Design the housing that carries the on-off lever at the top of a ski knee support's spring tube. Heights are from the tube's end, and distances forward from its axis.

- Tube: 34 mm outside, with a notch 3 mm wide and 3 mm deep in its end, on the side towards the leg. A cap with a 32 mm thread and a 37 mm flange screws in; 2 mm is free under the flange.
- A second tube, 16 mm across, runs parallel to it, with its axis 28 mm behind.
- Lever: 10 mm wide, on a 3 mm cross pin at 25 mm forward, 35 mm down. It swings 20°, and its tail sweeps a 13 mm radius, from 6.9 mm behind the pin to 6.3 mm before it. Its paddle, above the pin, must be open to a finger.
- The lever's sprung pusher acts on a latch inside the tube, through a slot 15.4 mm down, so the way there stays open.
- Detent: a 4.5 mm ball under the pin, on a 4.4 mm spring whose foot is 65 mm down; 28 N.
- At most 42 mm wide, under trousers. Snow must drain; -25 to 40 °C.
- 3,000 a year.

Sleeve, pocket and spring well in one piece call for a moulding, and 3,000 a year pays for a simple mould. Glass-filled nylon holds the pressed pin. All hollows open along the tube's axis, with 0.6° of draft, so the mould needs no slides for them; only the pin's hole is drilled afterwards.

A sleeve 30 mm long and 38 mm across fits over the tube, and clears the one behind by 1 mm. Its 2 mm lid fills the space under the cap's flange, and a 2.8 mm key in the notch keeps the lever facing forward.

In front hangs a pod with a pocket 10.6 mm wide at its floor, for the 10 mm lever. Its front wall stands 6.3 mm before the pin, and so is also the tail's stop. Its walls are about 2.6 mm thick at the pin. The pod's top lies 27.5 mm below the tube's end, so the paddle stands free above it.

The ball's well starts at 4.6 mm and drains through a 2 mm hole. Between pocket floor and tube, a gap of over 4 mm lets snow fall out.

The model, in CadQuery:

```python
"""Switch housing.

X points forward, Y to the leg and Z up the tube. The tube's axis stands at X = 28, and its end at Z = 231.
"""

import math
import cadquery as cq

DRAFT = 0.6
PULLEY_PITCH = 28
SPRING_X = PULLEY_PITCH
SPRING_TUBE_D = 34
SPRING_TUBE_TOP = 231
NOTCH_W = 3
CAP_THREAD = 32
HOUSING_D, HOUSING_END, HOUSING_WALL, LID_T = 38, 201, 2.5, 2
POD_HALF, POD_GAP, POD_FRONT, POD_TOP, POD_R, POD_FLOOR, POD_END = 8.4, 5.3, 62, 203.5, 6, 182.7, 163
SWITCH_X, SWITCH_Z, SWITCH_PIN_D = 53, 196, 3
DETENT_BALL = 4.5
DETENT_SEAT = 166
DETENT_DRAIN = 2
LID_FRONT = SPRING_X + HOUSING_D / 2
SLOPE = math.tan(math.radians(DRAFT))
POD_SPLIT = 1.5  # the pod's open front leans back by this much, for draft
POD_LEAN = POD_SPLIT / (SPRING_TUBE_TOP - POD_TOP)
WELL_END = DETENT_SEAT - 2


def cone(x, z, bottom_r, top_r, height):
    """An upright cone whose bottom stands at z."""
    return cq.Workplane(obj=cq.Solid.makeCone(bottom_r, top_r, height, cq.Vector(x, 0, z)))


def flared_block(back, front, half, z, height):
    """A block that starts at z and widens by the draft on all sides."""
    length, grow = front - back, abs(height) * SLOPE
    return (
        cq.Workplane("XY", origin=((back + front) / 2, 0, z))
        .rect(length, 2 * half)
        .workplane(offset=height)
        .rect(length + 2 * grow, 2 * (half + grow))
        .loft()
    )


def pod_pocket():
    """The room for the lever and for its detent, which is open above and drains below."""
    drain = (
        cq.Workplane("XY", origin=(SWITCH_X, 0, WELL_END))
        .circle(DETENT_DRAIN / 2)
        .extrude(DETENT_SEAT - WELL_END)
    )
    return (
        flared_block(LID_FRONT, POD_FRONT - HOUSING_WALL - 0.2, POD_GAP, POD_FLOOR, POD_TOP - POD_FLOOR)
        .union(cone(SWITCH_X, DETENT_SEAT, DETENT_BALL / 2 + 0.05, DETENT_BALL / 2 + 0.22, POD_FLOOR - DETENT_SEAT))
        .union(drain)
    )


def pod_front():
    """All that lies before the leaning plane on which the pod opens."""
    return (
        cq.Workplane("XZ")
        .polyline([
            (LID_FRONT, SPRING_TUBE_TOP),
            (LID_FRONT + POD_LEAN * (SPRING_TUBE_TOP - POD_END), POD_END),
            (2 * POD_FRONT, POD_END),
            (2 * POD_FRONT, SPRING_TUBE_TOP),
        ])
        .close()
        .extrude(SPRING_TUBE_D + POD_HALF, both=True)
    )


def pod_top():
    """All that lies above the pod's rounded shoulder."""
    x, z, mid = POD_FRONT - POD_R, POD_TOP - POD_R, POD_R * math.sqrt(0.5)
    return (
        cq.Workplane("XZ")
        .moveTo(POD_FRONT, z)
        .threePointArc((x + mid, z + mid), (x, POD_TOP))
        .lineTo(LID_FRONT + POD_SPLIT, POD_TOP)
        .lineTo(LID_FRONT, SPRING_TUBE_TOP)
        .lineTo(2 * POD_FRONT, SPRING_TUBE_TOP)
        .lineTo(2 * POD_FRONT, z)
        .close()
        .extrude(SPRING_TUBE_D + POD_HALF, both=True)
    )


def pod_channel(roof):
    """The pod's hollow, open below."""
    half = POD_GAP + (SPRING_TUBE_TOP - roof) * SLOPE
    return flared_block(SPRING_X, POD_FRONT - HOUSING_WALL - 0.7, half, roof, POD_END - roof)


def pod_section(inset):
    """The pod's outline with its front corners rounded, drawn in by the inset."""
    back, front = SPRING_X, POD_FRONT + 0.3
    return (
        cq.Sketch()
        .push([((back + front) / 2, 0)])
        .rect(front - back - 2 * inset, 2 * (POD_HALF - inset))
        .reset()
        .vertices(">X")
        .fillet(3.5 - inset)
    )


def switch_housing_moulding():
    top, bore = SPRING_TUBE_TOP, SPRING_TUBE_D / 2 + 0.1
    # the pod, a channel that hangs in front of the tube
    housing = (
        cq.Workplane("XY", origin=(0, 0, top))
        .placeSketch(
            pod_section(0),
            pod_section((top - POD_END) * SLOPE).moved(cq.Location(cq.Vector(0, 0, POD_END - top))),
        )
        .loft()
        .cut(pod_top())
    )
    # the sleeve round the tube's top
    housing = (
        housing
        .union(cone(SPRING_X, HOUSING_END, HOUSING_D / 2 - (top - HOUSING_END) * SLOPE, HOUSING_D / 2, top - HOUSING_END))
        .cut(cone(SPRING_X, POD_END, bore + (top - POD_END) * SLOPE, bore, top - POD_END))
        .cut(pod_channel(top).cut(pod_front()))
        .cut(pod_channel(POD_FLOOR - HOUSING_WALL))
        .union(cone(SWITCH_X, WELL_END, DETENT_BALL / 2 + 1.3, DETENT_BALL / 2 + 1.55, POD_FLOOR - WELL_END))
        .cut(pod_pocket())
    )
    # the lid under the cap's flange, and its key
    lid_r = HOUSING_D / 2
    corner = math.sqrt(lid_r**2 - POD_HALF**2)
    lid = (
        cq.Workplane("XY", origin=(SPRING_X, 0, top))
        .circle(CAP_THREAD / 2 + 0.2)
        .moveTo(corner, -POD_HALF)
        .lineTo(lid_r, -POD_HALF)
        .lineTo(lid_r, POD_HALF)
        .lineTo(corner, POD_HALF)
        .threePointArc((-lid_r, 0), (corner, -POD_HALF))
        .close()
        .extrude(LID_T)
    )
    key = (
        cq.Workplane("XY", origin=(SPRING_X, bore - 0.1, top - NOTCH_W / 2))
        .box(NOTCH_W - 0.2, 1.4, NOTCH_W / 2, centered=(True, True, False))
    )
    return housing.union(lid).union(key)


pin = (
    cq.Workplane("XZ")
    .center(SWITCH_X, SWITCH_Z)
    .circle(SWITCH_PIN_D / 2)
    .extrude(SPRING_TUBE_D, both=True)
)

result = switch_housing_moulding().cut(pin)
```
